- Closes the right end of a hollow letterbox flap, covers the hinge pin and keeps it from working out. It turns with the flap through 180 degrees.
- Datum: the hinge axis at the flap's end; "out" is away from the flap.
- Flap profile to continue: 5 mm round top, then a 250 mm arc 7 mm in front of the axis at most, ending 65 mm down.
- Flap's hollow: 5 to 62.5 mm down, its back wall 2.2 mm in front of the axis, its front wall 1.2 mm thick.
- Holes in the back wall, which is 1.2 mm thick: 4 mm across, 6 mm in, 20 and 43 mm down.
- Fixed frame lug: 0.8 to 4.8 mm out, 5 mm radius, joined to the frame behind, whose face lies 5.8 mm behind the axis and ends 2 mm above it; the lug may shift 0.9 mm outwards.
- Pin: a hexagon 6.2 mm across flats, which ends 5.6 mm out; a moulding mark stands up to 0.5 mm proud within 2.2 mm of the axis.
- Outdoors; removable without damage; 200,000 a year.

An ABS moulding can combine skin, plugs and snaps, so the cap needs no screws. The grade must be UV-stabilised, as sunlight makes plain ABS brittle. It is drawn along the plugs, with side cores for the snap buttons.

The cheek starts 5.8 mm out. That leaves 1.0 mm beyond the lug for its shift, and 0.2 mm beyond the pin, which it holds in. It is 1.7 mm thick, so the cap is 7.5 mm wide. A pocket 5.6 mm across and 0.5 mm deep clears the pin's moulding mark. Behind the 1.8 mm front skin the cap is open, and it is notched round the axis to let the lug in.

Two channel-shaped plugs, 12 mm long with 1.4 mm walls, locate it at the top and bottom of the hollow. Between them, two arms 1.5 mm thick spring from the cheek. Their buttons are ramped on the way in and square behind. Bending 0.7 mm over 10 mm strains them 1.5 x 1.5 x 0.7 / 10² = 1.6%. Pressing the buttons through the holes frees the cap.

CAD program (FreeCAD, mm):

```python
"""Right cap. Origin: the hinge axis at the flap's end."""

from math import radians, sqrt, tan

import FreeCAD as App
import Part
from FreeCAD import Vector

LENGTH, HEIGHT = 300, 70
DRAFT = 0.5
ROOT_R, RAMP = 0.6, 15  # inside corners, and the slope of barbs
FLAP_L = 285
KNUCKLE_R, NOSE_R = 5, 2.5  # top and bottom edge
FACE_R, CROWN = 250, 7  # the face is an arc that stands CROWN in front of the hinge axis
CHEEK_T, CAP_EDGE_R, NOTCH_DROP, NOTCH_GAP = 1.7, 1.5, 3, 0.5
FLAP_WALL, TIP_R, FLAP_BACK = 1.2, 0.4, 1  # the flat back lies FLAP_BACK in front of the hinge axis
VOID_TOP, VOID_BOTTOM, VOID_R = 5, 62.5, 0.7  # the flap's hollow, below the hinge axis
CAP_SKIN, PLUG_W, PLUG_T, PLUG_L, PLUG_PLAY = 1.8, 8, 1.4, 12, 0.05  # a cap plugs into both ends of the hollow
ARM_W, ARM_T, ARM_L, BUTTON_D, CATCH = 6, 1.5, 9, 3.7, 0.7  # and its two snap arms catch in the flap's back
SNAP_X = 6
SNAP_DROPS = (20, 43)
RELIEF_D, RELIEF_DEPTH = 5.6, 0.5  # pocket inside the cheek for the vestige of the hinge pin's gate
FLAP_DROP = HEIGHT - KNUCKLE_R
FACE_CENTRE = Vector(0, FACE_R - CROWN, -sqrt((FACE_R - KNUCKLE_R) ** 2 - (FACE_R - CROWN) ** 2))
VOID_BACK = FLAP_BACK + FLAP_WALL
CAP_W = (LENGTH - FLAP_L) / 2
CAP_ROOM = CAP_W - CHEEK_T
PLUG_TAPER = (CAP_ROOM + PLUG_L) * tan(radians(DRAFT))  # what the draft takes off each side of a plug's tip

FRONT, BACK = Vector(0, -1, 0), Vector(0, 1, 0)
DOWN, UP = Vector(0, 0, -1), Vector(0, 0, 1)


def on_face(wall, drop):
    """The point that lies wall behind the flap's face and drop below the hinge axis."""
    reach = sqrt((FACE_R - wall) ** 2 - (drop + FACE_CENTRE.z) ** 2)
    return Vector(0, FACE_CENTRE.y - reach, -drop)


def face_arc(wall, top, bottom):
    """The arc wall behind the flap's face, from top to bottom below the hinge axis."""
    return Part.Arc(on_face(wall, top), on_face(wall, (top + bottom) / 2), on_face(wall, bottom))


def corner_arc(centre, radius, start, end):
    """The short arc about centre from one direction to another."""
    start, end = Vector(start).normalize(), Vector(end).normalize()
    middle = (start + end).normalize()
    return Part.Arc(centre + start * radius, centre + middle * radius, centre + end * radius)


def joined(*curves):
    """The face within the curves and the straight lines that close the gaps between them."""
    edges = []
    for curve, following in zip(curves, curves[1:] + curves[:1]):
        edges.append(curve.toShape())
        if not curve.EndPoint.isEqual(following.StartPoint, 1e-6):
            edges.append(Part.makeLine(curve.EndPoint, following.StartPoint))
    return Part.Face(Part.Wire(edges))


def lofted(near, far, x, length):
    """The solid between two wires, the near one at x and the far one length further along X."""
    far = far.translated(Vector(length, 0, 0))
    return Part.makeLoft([near, far], True).translated(Vector(x, 0, 0))


def drafted(outline, x, length, draft):
    """Extrudes an outline along X, starting at x. It narrows by the draft and its corners stay sharp."""
    near = outline.OuterWire
    far = near.makeOffset2D(-abs(length) * tan(radians(draft)), 2)
    return lofted(near, far, x, length)


def rounded_end(solid, radius):
    """Fillets all edges of the end that lies farthest along X."""
    end = max(solid.Faces, key=lambda face: face.CenterOfMass.x)
    return solid.makeFillet(radius, end.Edges)


def side_outline():
    """Flap and cap seen from the end, about the hinge axis: round top, crowned face, flat back."""
    tangent = FACE_CENTRE * (-KNUCKLE_R / FACE_CENTRE.Length)
    centre = on_face(NOSE_R, FLAP_DROP - NOSE_R)
    nose = corner_arc(centre, NOSE_R, centre - FACE_CENTRE, DOWN)
    heel = corner_arc(Vector(0, KNUCKLE_R - NOSE_R, NOSE_R - FLAP_DROP), NOSE_R, DOWN, BACK)
    return joined(
        Part.Arc(Vector(0, KNUCKLE_R, 0), Vector(0, 0, KNUCKLE_R), tangent),
        face_arc(0, -tangent.z, -nose.StartPoint.z),
        nose,
        heel,
    )


def behind_face(wall, top, bottom):
    """All that lies more than wall behind the flap's face, from top to bottom below the hinge axis."""
    return joined(
        face_arc(wall, top, bottom),
        Part.LineSegment(Vector(0, HEIGHT / 2, -bottom), Vector(0, HEIGHT / 2, -top)),
    )


def void_outline(play):
    """The hollow between the flap's face and its back, less play all round."""
    radius = VOID_R - play
    wall = FLAP_WALL + play
    top, bottom = VOID_TOP + play + radius, VOID_BOTTOM - play - radius
    back = -VOID_BACK - play - radius
    upper, lower = on_face(wall + radius, top), on_face(wall + radius, bottom)
    first = corner_arc(upper, radius, UP, upper - FACE_CENTRE)
    second = corner_arc(lower, radius, lower - FACE_CENTRE, DOWN)
    return joined(
        first,
        face_arc(wall, -first.EndPoint.z, -second.StartPoint.z),
        second,
        corner_arc(Vector(0, back, -bottom), radius, DOWN, BACK),
        corner_arc(Vector(0, back, -top), radius, BACK, UP),
    )


def plug_core(wall, top, bottom):
    """What is cored out of the plugs behind the flap's face. It widens towards their tips."""
    near = behind_face(wall, top, bottom)
    far = behind_face(wall - PLUG_TAPER, top - PLUG_TAPER, bottom + PLUG_TAPER)
    return lofted(near.OuterWire, far.OuterWire, CAP_ROOM, -CAP_ROOM - PLUG_L)


def room_outline():
    """The room inside the cap, with the notch for the frame's lug."""
    notch_r = KNUCKLE_R + NOTCH_GAP
    # where the notch's circle meets the inside of the skin
    distance = FACE_CENTRE.Length
    along = (notch_r**2 + distance**2 - (FACE_R - CAP_SKIN) ** 2) / (2 * distance)
    across = sqrt(notch_r**2 - along**2)
    toward = FACE_CENTRE * (1 / distance)
    crossing = toward * along + Vector(0, toward.z, -toward.y) * across
    shoulder = Vector(0, -sqrt(notch_r**2 - NOTCH_DROP**2), -NOTCH_DROP)
    side, top, bottom = HEIGHT / 2, HEIGHT - NOTCH_DROP, FLAP_DROP - CAP_SKIN
    return joined(
        corner_arc(Vector(0, 0, 0), notch_r, shoulder, crossing),
        face_arc(CAP_SKIN, -crossing.z, bottom),
        Part.LineSegment(Vector(0, side, -bottom), Vector(0, side, top)),
        Part.LineSegment(Vector(0, -side, top), Vector(0, -side, -NOTCH_DROP)),
    )


def snap_arm():
    """Springs from the right cap's cheek; its button is ramped on the way in and square behind."""
    x, y = BUTTON_D / 2 - SNAP_X, CATCH - VOID_BACK
    rise = ARM_L * tan(radians(RAMP))
    corners = [
        Vector(x + ARM_L, y + rise, -BUTTON_D),
        Vector(x - ARM_L, y + rise, -BUTTON_D),
        Vector(x - ARM_L, y - rise, -BUTTON_D),
    ]
    ramp = Part.Face(Part.makePolygon(corners + corners[:1])).extrude(Vector(0, 0, 2 * BUTTON_D))
    button = Part.makeCylinder(BUTTON_D / 2, VOID_BACK + ARM_T / 2, Vector(-SNAP_X, 0, 0), FRONT).cut(ramp)
    front, back = -VOID_BACK - ARM_T + TIP_R, -VOID_BACK - TIP_R
    side = ARM_W / 2 - TIP_R
    section = joined(
        corner_arc(Vector(0, front, side), TIP_R, UP, FRONT),
        corner_arc(Vector(0, front, -side), TIP_R, FRONT, DOWN),
        corner_arc(Vector(0, back, -side), TIP_R, DOWN, BACK),
        corner_arc(Vector(0, back, side), TIP_R, BACK, UP),
    )
    return button.fuse(drafted(section, CAP_ROOM, -CAP_ROOM - ARM_L, DRAFT))


def gate_relief():
    """The pocket in the right cap's cheek. The hinge pin's hexagon bears on the land round it."""
    radius = RELIEF_D / 2
    return Part.makeCone(
        radius,
        radius - RELIEF_DEPTH * tan(radians(RAMP)),
        RELIEF_DEPTH,
        Vector(CAP_ROOM, 0, 0),
        Vector(1, 0, 0),
    )


hollow = rounded_end(drafted(room_outline(), 0, CAP_ROOM, 2 * DRAFT), ROOT_R)

plugs = lofted(  # plugs, cored out to channels
    void_outline(PLUG_PLAY).OuterWire,
    void_outline(PLUG_PLAY + PLUG_TAPER).OuterWire,
    CAP_ROOM,
    -CAP_ROOM - PLUG_L,
)
plugs = plugs.cut(plug_core(0, VOID_TOP + PLUG_W, VOID_BOTTOM - PLUG_W))
for top in (VOID_TOP, VOID_BOTTOM - PLUG_W):
    plugs = plugs.cut(plug_core(FLAP_WALL + PLUG_T, top + PLUG_T, top + PLUG_W - PLUG_T))

cap = rounded_end(drafted(side_outline(), 0, CAP_W, DRAFT), CAP_EDGE_R)
cap = cap.cut(hollow).cut(gate_relief())
for plug in plugs.Solids:
    cap = cap.fuse(plug)
for drop in SNAP_DROPS:
    cap = cap.fuse(snap_arm().translated(Vector(0, 0, -drop)))

result = cap.removeSplitter()
Part.show(result)
```
